- Carries all the sockets by which a robot's base is joined to its control cabinet, and closes the cable room behind them.
- Positions are from the centre of the opening, which is 308 mm wide and 96 high.
- Round it lies a milled face 432 mm wide, reaching 86 above the centre. It has M6 threads at heights ±70, at x = ±38, ±114 and ±190, and two more at x = ±190 on the centreline. A gasket goes between.
- To be carried: three power sockets with 66 mm square flanges, 52 mm bodies and M4 screws on a 54 mm square; three small sockets with M20 × 1.5 stubs and 27 mm hexagons; one air coupling, M16 × 1.5; one M8 earth bolt.
- Plugs are pushed and pulled by hand.
- Dust and water jets, IP65.
- 300 a year.

A flat plate does this, so I laser-cut it from 4 mm mild steel, 408 × 168 mm with rounded corners. That covers the opening and all fourteen screws. The thickness keeps it flat on its gasket between screws 76 mm apart, and it gives enough metal to tap.

The power sockets sit in 53 mm holes in a row at 68 mm pitch, which leaves 2 mm between their flanges. The three small sockets and the air coupling form a block beside them, 40 mm apart across and 44 in height, so a spanner gets round each hexagon. The earth bolt stands at the end of the row. All the bodies fall within the 308 mm opening.

Every fitting screws into threads in the plate itself, so no loose nut is needed behind it to hold a socket. M20 × 1.5 gets nearly three turns in 4 mm, enough for a socket that seats on its hexagon. The edges are broken on the mill, and the plate is painted with its threads plugged. Paint under the earth bolt would leave a plate full of power sockets without a sure earth, so a spot 20 mm across is masked at the back, where the bolt's head bears. The threads of the M4 screws and the earth bolt run right through into the cable room, so these go in with locking compound, which keeps the water out.

The model, in CadQuery:

```python
"""Connector panel. The origin is at the opening's centre, on the gasket's side; z points outwards and +y down."""

import cadquery as cq


def grid(width, height):
    return [(-width / 2, -height / 2), (width / 2, -height / 2), (width / 2, height / 2), (-width / 2, height / 2)]


PANEL_BOLTS = [(76 * k - 190, y) for k in range(6) for y in (-70, 70)] + [(-190, 0), (190, 0)]
POWER_SOCKETS_AT = [(120, 0), (52, 0), (-16, 0)]
WRIST_SOCKET_AT, AIR_INLET_AT, TOOL_INLET_AT, DATA_SOCKET_AT, EARTH_AT = (-72, -22), (-72, 22), (-112, 22), (-112, -22), (-142, 0)
SOCKET_FLANGE_BOLTS = grid(54, 54)
POWER_SOCKET_BOLTS = [(u + x, v + y) for u, v in POWER_SOCKETS_AT for x, y in SOCKET_FLANGE_BOLTS]

sheet = (
    cq.Workplane("XY")
    .box(408, 168, 4, centered=(True, True, False))
    .edges("|Z")
    .fillet(10)
    .faces(">Z")
    .workplane(origin=(0, 0, 0))
    .pushPoints(PANEL_BOLTS)
    .hole(6.6)
    .pushPoints(POWER_SOCKETS_AT)
    .hole(53)
    # socket screws
    .pushPoints(POWER_SOCKET_BOLTS)
    .hole(4)
    # small sockets
    .pushPoints([WRIST_SOCKET_AT, TOOL_INLET_AT, DATA_SOCKET_AT])
    .hole(20)
    # air inlet
    .pushPoints([AIR_INLET_AT])
    .hole(16)
    # earth bolt
    .pushPoints([EARTH_AT])
    .hole(8)
)

result = sheet
```
